A garden robot has a charging socket in its rear wall for use away from its dock. Most of the year the socket is idle and needs a cover against rain, dirt and grass.

- The socket's round nose is 14 mm in diameter and 11 mm long, and stands on a flange 16 mm in diameter.
- Fitted and removed by hand, perhaps with wet fingers, and without tools.
- It must stay on while the mower shakes and bumps.
- A 1.5 mm cord ties it to the machine, so the cap needs a place to hold the cord.
- A key switch 17 mm across stands beside the socket, 22 mm from centre to centre.
- Outdoors all season, in full sun; 10,000 a year.

Rubber can grip the nose by its own stretch, so the cap needs no thread or latch. EPDM stands up to sun and rain, and is moulded in a press.

The bore is 13.7 mm, 0.3 mm under the nose, which stretches the rubber by about 2 percent. It is 11.5 mm deep, so the mouth reaches the flange before the nose touches the cap's roof.

The outside is 19 mm across, which leaves 4 mm to the key switch. Twelve shallow flutes give wet fingers a hold. They start 3 mm above the mouth, so the rim there stays whole.

A pip on top holds the cord: a neck about 4 mm thick under a 6 mm bulb. The cord's loop sits round the neck and can't slide off over the bulb by itself. The pip is soft enough to strip out of the mould, so the tool stays simple.

CAD program (FreeCAD, mm):

```python
"""Socket cap. A fluted rubber cap with a pip for its tether; z = 0 is its mouth."""

from math import cos, radians, sin
import FreeCAD as App
import Part
from FreeCAD import Vector

SOCKET_CAP = (19, 14)
SOCKET_NOSE = (14, 11)


def rod(d, z0, z1, at=(0, 0)):
    return Part.makeCylinder(d / 2, abs(z1 - z0), Vector(*at, min(z0, z1)))


def turned(profile):
    """A profile of (radius, z) revolved about z."""
    points = [Vector(r, 0, z) for r, z in profile]
    face = Part.Face(Part.makePolygon(points + points[:1]))
    return face.revolve(Vector(0, 0, 0), Vector(0, 0, 1), 360)


def polar(radius, angle):
    return (radius * cos(radians(angle)), radius * sin(radians(angle)))


def circle_of(radius, count):
    return [polar(radius, k * 360 / count) for k in range(count)]


(d, height), (nose, depth) = SOCKET_CAP, SOCKET_NOSE
cap = turned([(nose / 2 - 0.15, 0), (d / 2, 0), (d / 2 - 0.4, height - 1.5), (d / 2 - 2, height), (2.2, height), (2, height + 2), (3, height + 2.5), (2.6, height + 5),
              (0, height + 5), (0, depth + 0.5), (nose / 2 - 0.15, depth + 0.5)])
cap = cap.cut([rod(2.4, 3, height + 1, at) for at in circle_of(d / 2 + 0.3, 12)])

result = cap
Part.show(result)
```
